In the waist of a robot arm, a 23 mm bundle of leads passes through a motor shaft that spins at up to 3,200 rpm. Design the guard that keeps the two apart.

The shaft's bore is 32 mm. The guard moves with the turret, ±170°. Measure from the shoulder in the turret's flange, downward along the axis:
- 0 to 5 mm: a 30.06 mm seat for bonding. Above the shoulder the flange's bore is 28 mm.
- 0 to 5 mm, inside the guard: a flanged rubber grommet, pushed in from above through the flange. It is 28.4 mm outside when free, and leaves the leads 26 mm.
- 154 to 159 mm: a fixed plastic bush of 30.2 mm bore, in which the guard turns.
- Below the bush: a rubber end grommet of 29.6 mm bore, which grips 3 mm of length.

No load acts beyond the rubbing of the leads. 800 a year.

A plain tube does this job, carried at both ends. Its outside is 30 mm, which suits the bonded seat and the bush and leaves 1 mm all round to the spinning shaft.

The bore is 28 mm, flush with the flange above, so the upper grommet meets no step and covers the joint. The bundle keeps 5 mm of free width in the tube and 3 mm in that grommet. The 1 mm wall carries almost nothing.

The length is 163 mm. The bush ends at 159 mm and the grommet grips the last 3 mm, so 1 mm stays free between the turning grommet and the fixed bush.

Drawn 6061-T6 tube already has the right nominal section, but its outside is held only to about ±0.1 mm, and at 30.1 mm it would not enter the 30.06 mm seat. So the lathe skims the top 5 mm and the lowest 10 mm to 30.0 mm at most, for seat and bush. It also faces the tube to length and chamfers both ends by 0.3 mm, inside and out, so that no sharp edge meets a lead.

CAD program (FreeCAD, mm):

```python
"""Cable tube of the waist. z runs up the axis from the drive's seat in the base: the flange's shoulder is at z = 61, the tube's lower end at z = -102."""

import FreeCAD as App
import Part
from FreeCAD import Vector

LEAD_IN = 0.5

BRIM = 3
STATOR_FRONT = -10
END_PLATE = 8
BRAKE_LONG = 16
STATOR_BACK = 10  # leaves 3.35 of air between the potted winding and the retainer's screws
TUBE_LIP = 1
TUBE_OUT = 5
TAIL_SPACER = 12
TAIL_PLATE = 3

tube, tube_bore = 30, 28

# the waist: its bearing allows 580 N m of tilt, the shoulder joint gives 420 at most
stack = 54
flange = 10
ring_high = 22
spline_high = 15
brake = 0  # N m
HUB_WALL = 10

ring_top = flange + BRIM + ring_high
spline_foot = ring_top + 2
output = spline_foot + spline_high
case_end = STATOR_FRONT - stack - STATOR_BACK
plate_end = case_end - END_PLATE
brake_end = plate_end - BRAKE_LONG * bool(brake)
back = brake_end - TAIL_SPACER - TAIL_PLATE

z0, z1 = back - TUBE_OUT, output + HUB_WALL - TUBE_LIP
wall = (tube - tube_bore) / 2
edge = min(0.3 * wall, LEAD_IN)

# The corners (r, z) of the outside and the bore, with a chamfer on each free edge.
outside = [(tube / 2 - edge, z0), (tube / 2, z0 + edge), (tube / 2, z1 - edge), (tube / 2 - edge, z1)]
bore = [(tube_bore / 2 + edge, z0), (tube_bore / 2, z0 + edge), (tube_bore / 2, z1 - edge), (tube_bore / 2 + edge, z1)]

points = [Vector(r, 0, z) for r, z in outside + bore[::-1]]
profile = Part.Face(Part.makePolygon(points + points[:1]))

result = profile.revolve(Vector(0, 0, 0), Vector(0, 0, 1), 360)
Part.show(result)
```
